Positions are from the side wall (x), out from the back wall (y) and above the floor (z), in mm.

- Job: closes the underside of a wall-hung washbasin between its apron and the plumbing cover, and ties the frame's two side panels together.
- Side panels: at x 0 to 3 and 728.5 to 731.5. Their lower edges are level at z 722 from y 278 to 321, then rise outward at 30° toward z 762.
- Apron's inner face: y 458 beside the wall, then through a 302 radius into an arc of radius 953, furthest out at x 479, y 496. Right face at x 750, corner radius 51.5. A caulked seam of about 3 lies between.
- Cover: bears from below at z 719, with its front face at y 302. 1/4 in screws at x 30, 353 and 676, y 311, run up into weld nuts on top of this plate.
- Basin brace: stands on top at z 762. 1/4 in screws at x 319 and 639, y 453, run up into weld nuts on the brace.
- Gusset: welded on top at z 762, x 3 to 28, y 426 to 429. It props the tip of the flange that carries the basin's left side.
- Load: part of 4,450 N on the basin's front edge, through the brace and the gusset.
- Wet, disinfected room; 1,000 a year.

The plate has to join two levels, z 719 and z 762, and follow a curved apron. One 3 mm sheet of stainless 304 does this with two bends: a level strip at the back, a 30° slope under the panels' edges, and a level strip at the front. The bends also stiffen it across the 725 mm between the panels, where a flat sheet would sag under the brace.

The outline is laser cut 3 mm inside the apron's inner face, so the caulk has an even width round the curve. The back strip ends at y 283, 19 mm behind the cover's face, so the cover hides most of that edge. Five 8 mm holes take the 1/4 in screws with 0.8 mm of play all round. Both bends have a 3 mm inner radius. The plate is welded to the frame, then passivated against disinfectant. Its share of the load needs a proof test on the complete unit.

The model, in CadQuery:

```python
"""Front plate. Closes the underside from the apron to the plumbing cover.
x runs from the side wall, -y out from the back wall, z up from the floor."""

from math import radians, sqrt, tan
import cadquery as cq

WIDTH, DEPTH, SHELF_DEPTH = 762, 508, 470
BOW_R, BOW_BLEND_R, CORNER_R = 965, 290, 63.5
APRON_WALL = 12
BOWL_X = 479
SEAM = 3
PLATE_T = 3
RAIL_Z = 719
LIP_Z = 762
SIDE_RAIL_X = WIDTH - APRON_WALL - SEAM
RAIL_BACK_Y, RAIL_FRONT_Y, KNEE_SLOPE = -283, -322, 30
RAIL_SCREWS = [(x, -311) for x in (30, 353, 676)]
BRACE_Y = -470
BRACE_SCREWS = [(BOWL_X + dx, BRACE_Y + 17) for dx in (-160, 160)]
UNC_HOLE = 8


def basin_plan(inset, height):
    """The apron's outline, set in by inset, as a block of the given height."""
    bow_r, bow_y = BOW_R - inset, BOW_R - DEPTH
    side_x, shelf_y = WIDTH - inset, inset - SHELF_DEPTH
    shelf_x = BOWL_X - sqrt(bow_r**2 - (bow_y - shelf_y) ** 2)
    side_y = bow_y - sqrt(bow_r**2 - (side_x - BOWL_X) ** 2)
    return (
        cq.Workplane("XY", origin=(0, 0, RAIL_Z))
        .lineTo(0, shelf_y)
        .lineTo(shelf_x, shelf_y)
        .threePointArc((BOWL_X, bow_y - bow_r), (side_x, side_y))
        .lineTo(side_x, 0)
        .close()
        .extrude(height)
        .edges("|Z").edges(">>X[1]").fillet(BOW_BLEND_R + inset)
        .edges("|Z").edges(">X").edges("<Y").fillet(CORNER_R - inset)
    )


def bend(y, z):
    """Selects the edge along X through (y, z)."""
    return cq.selectors.NearestToPointSelector((SIDE_RAIL_X / 2, y, z))


t = PLATE_T
top = RAIL_FRONT_Y - (LIP_Z - RAIL_Z - t) / tan(radians(KNEE_SLOPE))
shift = t * tan(radians(KNEE_SLOPE / 2))  # from the lower to the upper side of a bend

sheet = (
    cq.Workplane("YZ")
    .polyline([
        (RAIL_BACK_Y, RAIL_Z),
        (RAIL_FRONT_Y, RAIL_Z),
        (top, LIP_Z - t),
        (-DEPTH, LIP_Z - t),
        (-DEPTH, LIP_Z),
        (top + shift, LIP_Z),
        (RAIL_FRONT_Y + shift, RAIL_Z + t),
        (RAIL_BACK_Y, RAIL_Z + t),
    ])
    .close()
    .extrude(SIDE_RAIL_X)
    .edges(bend(RAIL_FRONT_Y + shift, RAIL_Z + t) + bend(top, LIP_Z - t))
    .fillet(t)
    .edges(bend(RAIL_FRONT_Y, RAIL_Z) + bend(top + shift, LIP_Z))
    .fillet(2 * t)
)

plate = (
    sheet.intersect(basin_plan(APRON_WALL + SEAM, LIP_Z))
    .copyWorkplane(cq.Workplane("XY", origin=(0, 0, LIP_Z)))
    .pushPoints(RAIL_SCREWS + BRACE_SCREWS)
    .hole(UNC_HOLE)
)

result = plate
```
